- The moving jaw of an arm that carries 35 kg drill rods; two arms share a rod.
- Datum: the jaw's 16 mm pivot pin. x runs across the arm, y along it toward the rod.
- The rod is 46 mm thick, with its centre at (−42, 80.5). A fixed jaw supports it from below and from the −x side.
- A hydraulic cylinder shuts the jaw by pushing with up to 14.5 kN. Its base pin is at (13, −225), and it measures 195 to 255 mm between pins. Its fork is 21 mm wide inside and takes a 16 mm pin.
- The jaw must open by 90°, and still press on a worn rod.
- It moves between two plates 44 mm apart.
- Outdoors, with grit. 80 a year.

The rod has to be forced into the fixed jaw's corner, so this jaw touches it 30° above its middle, on the +x side. The push then goes both down and across. The contact is a flat, about 15 mm long, which suits slightly worn rods too.

The tail's pin lies 40 mm from the pivot, at 41°. The cylinder is then 251.8 mm long with the jaw shut and 195.3 mm at 90° open. Both fit its range, and 3.2 mm of stroke remain for wear.

Shut, the cylinder has a lever of 28 mm and the rod one of 91 mm: 14.5 × 28 / 91 = 4.5 kN of grip. The neck above the tail is about 32 mm wide and sees some 70 MPa.

The plate is 20 mm S355, which fills the 21 mm fork. The outline is cut by laser. The pin holes are drilled, being too small to cut cleanly in plate this thick.

The part in OpenSCAD (millimetres):

```openscad
// Hinged jaw.

$fn = 96;

PLAY = 0.3;
eps = 0.01;

DRILL_Z = 1245;  // the drill line
GRIP_RAM_PIN = 16;
ROD_D = 46;
LINK_T = 20;
ARM_X = -320;
ARM_Z = 980;
ARM_L = norm([ARM_X, DRILL_Z - ARM_Z]);
FINGER_TAIL_ANGLE = 41;  // the grip cylinder has stroke left when the jaw presses on a worn rod
FINGER_AT = [42, 335];
FINGER_TAIL = polar(40, FINGER_TAIL_ANGLE);

function polar(radius, angle, centre = [0, 0]) =
    centre + radius * [cos(angle), sin(angle)];

function unit(v) = v / norm(v);

// The arc of radius r that rounds corner p between its neighbours a and b.
function corner_arc(a, p, b, r, steps = 24) =
    let (
        u = unit(a - p),
        v = unit(b - p),
        half = acos(u * v) / 2,
        centre = p + unit(u + v) * r / sin(half),
        from = p + u * r / tan(half) - centre,
        start = atan2(from.y, from.x),
        sweep = sign(cross(p - a, b - p)) * (180 - 2 * half)
    )
    [for (i = [0 : steps]) polar(r, start + sweep * i / steps, centre)];

function xy(p) = [p.x, p.y];

// A face through corners [x, y] or [x, y, radius].
module outline(points) {
    n = len(points);
    polygon([
        for (i = [0 : n - 1])
            let (p = points[i])
            each len(p) > 2
                ? corner_arc(xy(points[(i + n - 1) % n]), xy(p), xy(points[(i + 1) % n]), p[2])
                : [p]
    ]);
}

// It presses the rod into the fixed jaw's corner, 30 degrees above the middle.
module hinged_jaw() {
    touch = polar(ROD_D / 2, 30, [-FINGER_AT.x, ARM_L - FINGER_AT.y]);
    heel = polar(12, -60, touch);
    tip = polar(7, 120, touch);

    difference() {
        linear_extrude(LINK_T)
            union() {
                outline([
                    [-15, 0],
                    polar(15, FINGER_TAIL_ANGLE - 90),
                    polar(15, FINGER_TAIL_ANGLE - 90, FINGER_TAIL),
                    polar(15, 90, FINGER_TAIL),
                    [16, 46, 8],
                    [7, 84, 20],
                    concat(polar(12, 30, tip), 4),
                    concat(tip, 1),
                    concat(heel, 10)
                ]);
                for (p = [[0, 0], FINGER_TAIL])
                    translate(p) circle(15);
            }
        for (p = [[0, 0], FINGER_TAIL])
            translate([p.x, p.y, -eps])
                cylinder(d = GRIP_RAM_PIN + PLAY, h = LINK_T + 2 * eps);
    }
}

hinged_jaw();
```
